At the end of a robot's first arm link sits an upright round shell that holds the elbow's drive. Datum: the elbow's axis and the shell's underside.

- The link is a box tube, 200 mm wide and 150 high with 6 mm walls, welded to the shell. Their undersides are level.
- Inside, a seat 25 mm thick is welded in, 34 mm up. On it stands a drive flange 268 mm across, which needs 10 mm of room all round. The drive's adapter rises to 98 mm, and the motor stands on that, out of the top.
- The forearm hangs from the seat: 2.1 kN, with up to 2.0 kN m of tilt in any direction.
- Two motor leads come from inside the tube. Their plugs are up to 24 mm across.
- The shell must stay open above and below, for drive and reducer.
- Every kilogram here is carried at 1.1 m from the column's axis. 150 a year.

Open at both ends, the shell has only the seat to keep it round while 2.0 kN m passes from there into the box tube, and the seat lies low, 34 to 59 mm up. Toward the tube's upper edge the wall must do it alone, so I take 20 mm of S355. The bore is 300 mm, which gives the drive flange 16 mm all round, and the outside is 340.

Thick tube of this size can simply be sawn. I cut the upper rim at 6°, so the shell is 158 mm high toward the link and 122 at its free end. On the link's side it stands a few millimetres over the 150 mm tube and leaves room for the weld. On the other side there is only the seat to hold. Against a straight cut at 158 mm the slope saves 18 mm of mean height, about 2.8 kg, for one saw cut either way.

Two 25 mm holes let the plugs through, 8° to each side of the link's middle. At 115 mm up they open inside the tube and clear the adapter.

The model, in build123d:

```python
"""Elbow head."""

from build123d import *

def both(*sizes):
    return [side * size for size in sizes for side in (-1, 1)]


GROMMET_HOLE = 25  # the motors' plugs go through before the slit grommets are fitted
HEAD_D, HEAD_WALL, HEAD_HEIGHT, HEAD_SLOPE = 340, 20, 140, 6
HEAD_HOLES, HEAD_HOLE_Z = both(8), 115  # cable ways, in degrees


def facing(point, way):
    return Plane(point, z_dir=way).location


def ring(outside, inside, height, z=0):
    with BuildPart() as piece:
        with BuildSketch(Plane.XY.offset(z)):
            Circle(outside / 2)
            Circle(inside / 2, mode=Mode.SUBTRACT)
        extrude(amount=height)
    return piece.part


def round_about(d, angles, z):
    return [facing((*polar(d / 2, a), z), (*polar(1, a), 0)) for a in angles]


def radial_holes(d, wall, angles, z):
    with Locations(*round_about(d, angles, z)):
        Cylinder(GROMMET_HOLE / 2, 2 * (wall + 2), mode=Mode.SUBTRACT)


HEAD_BORE = HEAD_D - 2 * HEAD_WALL

with BuildPart() as head:
    add(ring(HEAD_D, HEAD_BORE, 2 * HEAD_HEIGHT))
    split(bisect_by=Plane.XY.offset(HEAD_HEIGHT).rotated((0, -HEAD_SLOPE, 0)), keep=Keep.BOTTOM)
    radial_holes(HEAD_D, HEAD_WALL, HEAD_HOLES, HEAD_HOLE_Z)

result = head.part
```
